This nut clamps a steel index disc against a shoulder on the hollow spindle of a dividing fixture. The disc must not slip when the spindle is held by it. Datum: the disc's front face.

- Spindle thread M45 x 1.5, full from 1.5 to 8 mm ahead of the datum. Beyond it the spindle is 41 mm across.
- The disc's bore is 46 mm with a 0.5 mm chamfer.
- Index pins can come through the disc at a radius of 41.5 mm and more, so the nut stays inside that.
- Tightened to 60 N m with a DIN 1810 B pin spanner, size 58-62, with 5 mm pins.
- The disc passes on 10 N m.
- Coolant and oil.
- One per fixture, 3,000 a year.

The spanner settles most of this nut. Its range starts at 58 mm, so the nut is 58 mm across, well inside the pins at 41.5 mm radius. Four 5 mm holes in the rim let the spanner take a fresh grip every quarter turn. They are 4 mm deep plus the drill's point, which leaves 1 mm to the thread's root diameter.

One spanner pin carries 60 / 0.029 = 2.1 kN. On 5 x 4 mm of hole that is about 100 MPa, within reach of C45 without hardening. The nut is turned from tube and drilled.

At 8 mm thick it covers the whole spindle thread and leaves 1.5 mm of metal on each side of the spanner holes. At a friction of 0.15, 60 N m gives roughly 7.6 kN of clamping. On the disc's face that resists about 30 N m, three times the load. The outer edges are chamfered 0.5 mm.

CAD program (build123d, mm):

```python
"""Locknut."""

from build123d import *

EDGE = 0.5  # chamfer on turned edges
DRILL_POINT = 0.3  # length of a drill's point, in diameters
NUT_THREAD_D = 45
NUT_D, NUT_T = 58, 8
SPANNER_HOLES, SPANNER_D, SPANNER_DEPTH = 4, 5, 4  # for a DIN 1810 B 58-62 pin spanner
SPANNER_ANGLES = [360 / SPANNER_HOLES * n for n in range(SPANNER_HOLES)]


def radial(r, z, angle=0):
    """A place on a round piece, with its z pointing outward."""
    return Rot(0, 0, angle) * Location((r, 0, z), (0, 90, 0))


def drilled(d, depth):
    """A blind hole down from z = 0, with the point of a 118 degree drill."""
    return turned((0, 0), (d, 0), (d, -depth), (0, -depth - DRILL_POINT * d))


def corners(sketch, *places):
    """The sketch's corners that lie nearest to these (x, y)."""
    return [sketch.vertices().sort_by_distance((x, y, 0))[0] for x, y in places]


def turned(*outline):
    """A solid of revolution about z from (diameter, z) corners; a third number chamfers that corner."""
    with BuildPart() as body:
        with BuildSketch(Plane.XZ) as section:
            Polygon(*[(d / 2, z) for d, z, *_ in outline], align=None)
            for d, z, *edge in outline:
                if edge:
                    chamfer(corners(section, (d / 2, z)), edge[0])
        revolve(axis=Axis.Z)
    return body.part


with BuildPart() as nut:
    add(turned((NUT_THREAD_D, 0), (NUT_D, 0, EDGE), (NUT_D, -NUT_T, EDGE), (NUT_THREAD_D, -NUT_T)))
    with Locations([radial(NUT_D / 2, -NUT_T / 2, angle) for angle in SPANNER_ANGLES]):
        add(drilled(SPANNER_D, SPANNER_DEPTH), mode=Mode.SUBTRACT)

result = nut.part
```
